- Handle for lifting a pool robot's full filter basket out of its well with wet hands: up to 50 N, straight up.
- Datum: the plane of its feet, midway between them.
- Basket: two bosses 7.5 mm across, at 66 mm either side, each for a 2.9 × 13 mm screw from above. Ribs on the basket's roof end 2 mm below the datum.
- Four fingers must fit beneath the grip.
- Lid when shut: its underside is 53 mm above the datum in the middle and 42 mm at 59 mm out. Lid posts come down 81 mm out.
- Chlorinated water; 30,000 a year.

Fingers want height and the lid limits it. I put the grip's underside 34 mm above the feet, 36 above the ribs, with 81 mm of flat width at the top, between rounded corners, and 105 mm between the sides 10 mm lower. The crown ends at 43 mm, and its rounded shoulders follow the lid down at the sides.

The section is a channel, open upward. A smooth 3 mm floor, 17 mm wide, bears on the fingers, and two edges of about 2 mm rise 6 mm above it for stiffness. A solid bar would sink and cool slowly; a channel turned over would cut into the hand. Left square, the floor's two long lower edges would press into wet fingers, and so would any flash, since the mould would part along them. They are therefore rounded to 1 mm from foot to foot, which leaves 15 mm of flat between them, and the mould parts at the top of the rounding, on the grip's sides.

With all 50 N in the middle and the feet free to turn, the moment is 50 × 132/4 = 1,650 N mm, and the edges reach about 23 MPa. Polypropylene yields near 30, and a real hand spreads the load, so it serves and matches the wet surroundings.

Each foot is 3 mm thick with a 3.2 mm hole. The open channel gives the screwdriver a straight way down.

CAD program (build123d, mm):

```python
"""Canister handle. An arch of channel section on two feet, its smooth floor toward the fingers; the floor's long lower edges are rounded."""

import math
from build123d import *

CUT, KEEP = Mode.SUBTRACT, Mode.INTERSECT
SIDES = (1, -1)
WALL = 3
HANDLE_X = 66
HANDLE_HIGH = 34


def both(half):
    """A closed outline from its right half."""
    return [*half, *[(-p[0], *p[1:]) for p in half[::-1] if p[0]]]


def outline(corners, grow=0.0):
    """A closed wire through corners (u, v) or (u, v, radius), moved outward by grow."""
    points = [Vector(*c[:2]) for c in corners]
    hand = math.copysign(1, sum(a.cross(b).Z for a, b in zip(points, points[1:] + points[:1])))
    bends = []
    for k, corner in enumerate(corners):
        a, b = (points[k] - points[k - 1]).normalized(), (points[(k + 1) % len(points)] - points[k]).normalized()
        p = points[k] + Vector(a.Y + b.Y, -a.X - b.X) * (hand * grow / (1 + a.dot(b)))
        turn = math.atan2(a.cross(b).Z, a.dot(b)) * hand
        r = max(corner[2] + math.copysign(1, turn) * grow, 0.3) if len(corner) > 2 and corner[2] else 0
        run = r * math.tan(abs(turn) / 2)
        bends.append((p - a * run, p + (b - a).normalized() * (r / math.cos(turn / 2) - r), p + b * run) if r else (p,))
    edges = []
    for bend, following in zip(bends, bends[1:] + bends[:1]):
        edges += [Edge.make_three_point_arc(*bend)] if len(bend) > 1 else []
        edges.append(Edge.make_line(bend[-1], following[0]))
    return Wire(edges)


def oblong(u0, u1, v0, v1, r=0):
    return [(u0, v0, r), (u1, v0, r), (u1, v1, r), (u0, v1, r)]


def tapered(corners, w0, w1, grow0=0.0, grow1=0.0, on=Plane.XY):
    """A drafted prism from w0 to w1 along the plane's normal; its outline grows by grow0 and grow1 at the two ends."""
    if grow0 == grow1:
        return Solid.extrude(Face(on.offset(w0) * outline(corners, grow0)), on.z_dir * (w1 - w0))
    return Solid.make_loft([on.offset(w) * outline(corners, g) for w, g in ((w0, grow0), (w1, grow1))], ruled=True)


def post(u, v, w0, w1, d, draft=0.0, on=Plane.XY):
    """A round boss or hole of diameter d at w0, which widens by draft a side toward w1."""
    base = Plane(on.from_local_coords((u, v, w0)), on.x_dir, on.z_dir * math.copysign(1, w1 - w0))
    length = abs(w1 - w0)
    return Solid.make_cone(d / 2, d / 2 + draft * length, length, base) if draft else Solid.make_cylinder(d / 2, length, base)


x, high = HANDLE_X, HANDLE_HIGH
arch = lambda half: tapered(both(half), -9, 9, on=Plane.XZ)
with BuildPart() as handle:
    add(arch([(x + 7, 0), (x + 6.8, WALL + 2), (x - 7, high + 9, 18)]))
    add(tapered(oblong(-90, 90, -6.3, 6.3), -1, high + 10, -0.25, 0.25), mode=CUT)
    add(arch([(x + 7, 0), (x + 6.88, WALL), (x - 5.6, WALL, 1.5), (x - 13.6, high + WALL, 14.5)]))
    add(arch([(x - 8, -1), (x - 16, high, 12)]), mode=CUT)
    add(tapered(oblong(-90, 90, -9, 9), -1, high + 10, -0.02, -0.5), mode=KEEP)
    lower_edges = [e for e in handle.edges() if abs((p := e @ 0.5).X) < x - 8 and abs(p.Y) > 8 and p.Z < high + 1]
    fillet(lower_edges, 1)  # for the fingers; the mould parts at the top of this rounding
    add([post(s * x, 0, -1, 4, 3.2) for s in SIDES], mode=CUT)

result = handle.part
```
